This piece holds the upper end of a coil spring that presses a robot's drive wheel to the floor. Measured down from the underside of a 4.76 mm steel deck, which has an M5 thread on the spring's axis, the spring's lower seat is 81.9 mm away at rest and moves 8.4 mm up and down. The spring is 20 mm across outside and 16 mm inside, 55 mm long when free, with a rate of 4 N/mm, and should press with about 44 N at rest; the robot works indoors, and we build in 600 of these a year.

For 44 N the spring must be squeezed by 11 mm, to 44 mm. The space is 81.9 mm, so the seat fills the remaining 38 mm. At full upward travel the force rises to about 78 N, which is little for a solid aluminium body of 20 mm.

A spigot of 15 mm enters the spring with 0.5 mm all round and keeps it centred as the lower end swings. It is 7 mm long, with a 0.5 mm chamfer to find the coil. The shoulder round it is 2.5 mm wide and supports the whole 2 mm wire.

A 5.5 mm bore runs right through, so one long M5 screw from below clamps the seat to the deck. The screw's head hides inside the spring: it ends about 50 mm below the deck, while the lower seat never comes nearer than 73 mm.

All features share one axis, so the part is turned from bar, spigot first, drilled, parted off, faced and anodised.

CAD program (FreeCAD, mm):

```python
"""Spring seat. Hangs under the deck; its spigot centres the spring.

The origin lies on the shoulder that the spring bears on; +z points up, and the deck's underside is at z = 38.
"""

import FreeCAD as App
import Part
from FreeCAD import Vector

CLEAR = {3: 3.4, 4: 4.5, 5: 5.5, 6: 6.6, 8: 9}  # ISO 273 clearance holes
SPRING_D = 20
SEAT_L, SEAT_SPIGOT_D, SEAT_SPIGOT_L = 38, 15, 7

seat = Part.makeCylinder(SPRING_D / 2, SEAT_L)
spigot = Part.makeCylinder(SEAT_SPIGOT_D / 2, SEAT_SPIGOT_L, Vector(0, 0, -SEAT_SPIGOT_L))
seat = seat.fuse(spigot).removeSplitter()
seat = seat.makeChamfer(0.5, [e for e in seat.Edges if e.CenterOfMass.z < -SEAT_SPIGOT_L + 0.01])
hole = Part.makeCylinder(CLEAR[5] / 2, SEAT_L + SEAT_SPIGOT_L + 2, Vector(0, 0, -SEAT_SPIGOT_L - 1))
seat = seat.cut(hole)

result = seat
Part.show(result)
```
